A steering fork has two upright cheeks of 5 mm S355, 60 mm apart inside and 56 mm high. They are bolted to a steering block and hold the hinge of a pulling handle at their front end. Design the piece that ties them together.

Measure forward from the steering axis and up from the floor. The block's front face is at 45, its top at 130 high. A 40 mm kingpin rises from it. The cheeks' top edges are at 140, and the chassis passes over them at 146. The handle's bolt is at 260 forward, 112 high. It must be able to pull the cheeks onto the hinge bushes with 5.8 kN. The handle's tube, 30 mm deep, turns on that bolt between 45 and 75 degrees of forward lean.

A hand can push the bolt sideways with 250 N. 150 a year.

Untied, the cheeks bend sideways as two separate plates, their front ends kept parallel by the clamped hinge. Over the 215 mm from block to bolt, 250 N moves them 250 × 215³ / (12 × 206,000 × 1,167) = 0.9 mm. A flat plate between their top edges makes a channel of them, and in its own plane it hardly bends.

It is 60 x 210 x 5 mm, laser cut from the same S355 plate as the cheeks and welded in. Its top is flush with theirs at 140, so the chassis clears it by 6 mm and the block by 5 mm.

The length matters most. It starts 30 mm ahead of the steering axis, 10 mm clear of the kingpin. It ends at 240, 20 mm short of the bolt. Carried on to the hinge, it would hold the cheeks apart and take the bolt's force away from the bushes. The handle's tube also swings past that end freely.

The part in build123d (millimetres):

```python
"""Fork web, placed from the steering axis and the floor; forward is -y."""

from build123d import *

BLOCK_W = 60
FORK_T = 5
FORK_TOP = 140
HINGE_Y = -260


def block(x, y, z, mode=Mode.ADD):
    """A box between two values on each axis."""
    with Locations((sum(x) / 2, sum(y) / 2, sum(z) / 2)):
        Box(abs(x[1] - x[0]), abs(y[1] - y[0]), abs(z[1] - z[0]), mode=mode)


# It ends short of the hinge, so that the handle's bolt can draw the cheeks onto the bushes.
with BuildPart() as web:
    block((-BLOCK_W / 2, BLOCK_W / 2), (HINGE_Y + 20, -30), (FORK_TOP - FORK_T, FORK_TOP))

result = web.part
```
